An electronics box of less than 150 g sits on the front of a steel implant connector in a powered leg prosthesis, and this part holds it there from behind. Measure x from the connector's mid-plane, y rearward from the implant axis and z up from the knee axis. The connector is 48 mm wide (x = ±24) with 2 mm chamfers on its side edges, and its flat rear face lies at y = 32 between z = 61 and 86. The box has two arms along the connector's sides that end in flat faces at y = 14, from z = 56 to 84. Each end face has a 2.3 mm pilot hole, 10 mm deep, at x = ±33, z = 70. The box must not shift as the leg swings, and it comes off for service. Ten are needed a year, for dry indoor use.

The part has to pull the box against the connector without marking or drilling the connector. A U-shaped band does that: it passes round the back and is screwed to both arms.

It is printed in PA12 powder, which needs no tool for ten pieces and is tough enough to flex a little as it tightens. Sides and back are 4 mm thick. The inside is 48.6 mm wide, so it slides over the 48 mm connector with 0.3 mm a side.

The lugs, also 4 mm thick, start at y = 15, which leaves 1 mm to the arms' faces at y = 14. The screws can close on that gap, so the back wall at y = 32 is drawn tight before the lugs touch. The 3.3 mm holes clear a 2.9 mm tapping screw. A 13 mm screw passes 4 mm of lug and 1 mm of gap and has 8 mm left for the pilot. The band is 23 mm high, from z = 56 to 79, and its outer rear corners are rounded to 5 mm.

The model, in CadQuery:

```python
"""Amplifier band."""

import cadquery as cq

TAPPING_CLEAR = 3.3
CONNECTOR_X = 24
CONNECTOR_Y = (-22, 32)
BAND_Z, BAND_T, BAND_SPLIT, BAND_SCREW_X, BAND_GAP = (56, 84), 4, 14, 33, 1


def mirrored(corners):
    """Corners on +u, followed by their images on -u."""
    return [*corners, *[(-u, v) for u, v in reversed(corners)]]


BAND_SCREWS = [(way * BAND_SCREW_X, sum(BAND_Z) / 2) for way in (1, -1)]

half, rear = CONNECTOR_X + 0.3, CONNECTOR_Y[1]
split = BAND_SPLIT + BAND_GAP

outside = [
    (BAND_SCREW_X + 4, split),
    (BAND_SCREW_X + 4, split + 4),
    (half + BAND_T, split + 4),
    (half + BAND_T, rear + BAND_T),
]
band = (
    cq.Workplane("XY", origin=(0, 0, BAND_Z[0]))
    .polyline(mirrored(outside))
    .close()
    .extrude(BAND_Z[1] - BAND_Z[0] - 5)
    .edges("|Z and >Y")
    .fillet(5)
)

connector = cq.Workplane("XY", origin=(0, rear / 2, BAND_Z[0])).rect(2 * half, rear).extrude(BAND_Z[1] - BAND_Z[0])
screws = (
    cq.Workplane("XZ", origin=(0, split + 4, 0))
    .pushPoints(BAND_SCREWS)
    .circle(TAPPING_CLEAR / 2)
    .extrude(4)
)

result = band.cut(connector).cut(screws)
```
